The ankle piece links a flat foot plate to the shank of a small crawling robot.

Heights count from the ankle's axis. The shank's fork is 18 mm wide inside and its floor lies 9.5 mm above. Two bushes of 8 mm outer diameter, 6 mm long, go into this piece from either side; their flanges are 0.9 mm thick, and 0.2 mm of side play remains. The foot plate's upper face is 12 mm below the axis. It has two countersunk holes for M3, 5 mm ahead of and behind the axis, on the centre line.

The foot tilts 35° up and down, then must stop. The toe is 107 mm ahead, and a bad step may push up there with 35 N. Indoor use, four a year.

The toe is a long lever: 35 N at 107 mm is 3.7 N m, and this small lug has to stop it. Ears on either side of the nose meet the fork's floor at 35°. Their outer edge is 4 mm from the centre, so the contact carries about 940 N across the 16 mm width. That is 59 N on each millimetre of an edge, so I choose 6061 rather than a plastic.

The same push levers the plate off the lug. The sole face is 17.5 mm long, as far as the ears reach. About its front edge, 35 × 98 = 3.4 N m, over 13.7 mm to the rear screw, gives 250 N, well within an M3 thread 6 mm deep. The threaded holes stay clear of the bush bore.

The sides drop straight from the ears to the flat base. It is a single profile milled from both sides, with the bore reamed through in one pass.

The model, in CadQuery:

```python
"""Foot lug."""

import math
import cadquery as cq

ANKLE_RANGE = 35
CORE = {3: 2.5, 4: 3.3, 6: 5}
BUSH_D = 8
LEAD_IN = 0.3
END_FORK_FLOOR = 9.5
LUG_W = 16
EAR = 4
ANKLE_HEIGHT, FOOT_SCREW = 12, 5
BOTH = (-1, 1)


def sin(degrees):
    return math.sin(math.radians(degrees))


def cos(degrees):
    return math.cos(math.radians(degrees))


def polar(r, degrees):
    return (r * cos(degrees), r * sin(degrees))


def tapped(at, size, thread):
    r, depth = CORE[size] / 2, thread + size * 0.6
    return (
        cq.Workplane("XZ")
        .polyline([(0, 0), (size / 2, 0), (size / 2, thread), (r, thread), (r, depth), (0, depth + 0.6 * r)])
        .close()
        .revolve(360, (0, 0), (0, 1))
        .translate(at)
    )


def eared(floor, forward, back, reach=EAR):
    """A lug's round nose between two ears, which meet the fork's floor at the ends of the range."""
    r = floor - 0.3
    ear = lambda a, k: (k * (floor * sin(a) + reach * cos(a)), floor * cos(a) - reach * sin(a))
    return [ear(forward, 1), polar(r, 90 - forward), (polar(r, 90 + (back - forward) / 2), polar(r, 90 + back)), ear(back, -1)]


front, nose_start, (nose_top, nose_end), rear = eared(END_FORK_FLOOR, ANKLE_RANGE, ANKLE_RANGE)

lug = (
    cq.Workplane("XZ")
    .moveTo(*front)
    .lineTo(*nose_start)
    .threePointArc(nose_top, nose_end)
    .lineTo(*rear)
    .lineTo(rear[0], -ANKLE_HEIGHT)
    .lineTo(front[0], -ANKLE_HEIGHT)
    .close()
    .extrude(LUG_W / 2, both=True)
    .copyWorkplane(cq.Workplane("ZX", origin=(0, LUG_W / 2, 0)))
    .pushPoints([(0, 0)])
    .cskHole(BUSH_D, BUSH_D + 2 * LEAD_IN, 90)
)

for k in BOTH:
    lug = lug.cut(tapped((k * FOOT_SCREW, 0, -ANKLE_HEIGHT), 3, 6))

result = lug
```
